- Job: cover the assembly opening on top of a robot arm's shoulder, through which the reducer's screws are tightened.
- Datum: shoulder axis and the arm's milled top face.
- Opening: Ø170 mm.
- Flat land round it: out to Ø217 mm.
- Threads in the land: six M4 on Ø190 mm, through an 11 mm wall, the first 30° off the arm's line.
- It turns with the arm and carries no load, but hands and sleeves touch it.
- Press shop with oil mist, 0 to 45 °C. A 1 mm probe must not pass.
- It comes off only when the reducer is serviced.
- Yearly need: 200.

A flat disc is enough, because the land is milled and nothing presses on the cover. I laser-cut it from 3 mm aluminium 5052, which takes a countersunk M4 head and still leaves 0.7 mm of straight hole under the cone.

At Ø208 mm it laps the opening by 19 mm all round and stays 4.5 mm inside the edge of the land, so it never overhangs the arm's rounded rim. The screw circle lies 9 mm in from the disc's edge, which leaves about 4.5 mm of metal outside each countersink.

The heads are flush, so a sleeve has nothing to catch on. Tumbling breaks the cut edge before painting.

The part in CadQuery (millimetres):

```python
"""Shoulder cap."""

import cadquery as cq

SHOULDER_CAP_D, CAP_T = 208, 3
SHOULDER_CAP_CIRCLE = 190
CLEARANCE = {3: 3.4, 4: 4.5, 5: 5.5, 6: 6.6, 8: 9, 10: 11}
COUNTERSINK = 2.24  # ISO 10642: head over thread

result = (
    cq.Workplane("XY")
    .circle(SHOULDER_CAP_D / 2)
    .extrude(CAP_T)
    .faces(">Z")
    .workplane()
    .polarArray(SHOULDER_CAP_CIRCLE / 2, 30, 360, 6)
    .cskHole(CLEARANCE[4], COUNTERSINK * 4 + 0.1, 90)
)
```
